- Centres a thin boom shell on the carbon tube inside it, on a drone with lift rotors. One shape serves six places along each boom.
- Datum: the tube's axis. Tube 54 mm across.
- Shell, 1 mm thick: outside 38 mm above the axis, 36 below and at least 44 to each side.
- Power leads, 8 mm thick, run along both sides at 35.5 out and 4 up, with thinner wires beside them. They are laid in from the side before the shell is shut.
- At four of the six places the end of an 0.8 kg motor controller is screwed down from above by one 4.2 mm tapping screw, through the shell.
- Loads to 3.8 g, and vibration from the rotors.
- 480 a year.

The former is glued to tube and shell, and has to take a tapping screw between them. The screw enters through the plate's edge, where 9.8 mm of material remains over the tube. A thickness of 12 mm leaves 4.3 mm on each side of its 3.4 mm hole.

It is printed in nylon powder. Nylon holds a tapping screw under vibration, and the whole year's 480 flat pieces nest closely in a few builds.

The bore is 54.2 and the outline sits 0.1 under the inner face of the shell where that is narrowest, both for glue. At the two places next to the motors the shell is about 3 and 8 mm wider on each side, and there the glue holds only at its flat top and bottom. A notch 26 high on each side is open outward, so the leads are laid in rather than threaded. At the notch 2.4 mm of ring is left round the tube. That is enough, because the load of a controller, 0.8 x 9.81 x 3.8 = 30 N, goes straight down into the tube.

The model, in OpenSCAD:

```openscad
// Former. It lies flat, with the origin on the tube's axis, y up and z along the tube. The boom's heights count from a level 668 under that axis.

$fn = 192;

SIDES = [-1, 1];  // left, right
BOND = 0.15;
BOOM_Z = 668;
BOOM_WALL = 1;
BOOM_TOP = 706;
BOOM_BOTTOM = 632;
BOOM_HALF_WIDTH = 44;
BOOM_FLAT = 14;  // half width of the flat
BOOM_STEPS = 64;
FIT = 0.1;
BOOM_TUBE_D = 54;
FORMER_T = 12;
LEAD_Y = 35.5;
LEAD_Z = 672;
RING_BORE = BOOM_TUBE_D + 2 * FIT;
EPS = 0.01;

function bezier(p, t) =
    pow(1 - t, 3) * p[0] + 3 * t * pow(1 - t, 2) * p[1] + 3 * t * t * (1 - t) * p[2] + pow(t, 3) * p[3];

function backward(run) = [for (k = [len(run) - 1 : -1 : 0]) run[k]];

// A run from the rim to the flat, the flat, and the run's mirror image.
function both_sides(run) = concat(run, [for (p = backward(run)) [-p[0], p[1]]]);

function boom_line(side) =
    let (
        w = BOOM_HALF_WIDTH,
        flat = BOOM_FLAT,
        h = (side > 0 ? BOOM_TOP : BOOM_BOTTOM) - BOOM_Z,
        poles = [[w, side * BOND], [w - 0.03 * abs(h), 0.56 * h], [flat + 0.56 * (w - flat), h], [flat, h]]
    )
    both_sides([for (k = [0 : BOOM_STEPS]) bezier(poles, k / BOOM_STEPS)]);

module boom_section() {
    polygon(concat(boom_line(1), backward(boom_line(-1))));
}

module rounded_rectangle(x, y, r) {
    offset(r = r)
        square([x - 2 * r, y - 2 * r], center = true);
}

module former() {
    difference() {
        linear_extrude(height = FORMER_T, center = true)
            offset(delta = -(BOOM_WALL + FIT))
                boom_section();

        linear_extrude(height = FORMER_T + 2 * EPS, center = true) {
            circle(d = RING_BORE);
            for (s = SIDES)
                translate([s * (LEAD_Y + 5), LEAD_Z - BOOM_Z])
                    rounded_rectangle(22, 26, 4);
        }

        rotate([-90, 0, 0])
            cylinder(r = 1.7, h = BOOM_TOP - BOOM_Z);
    }
}

former();
```
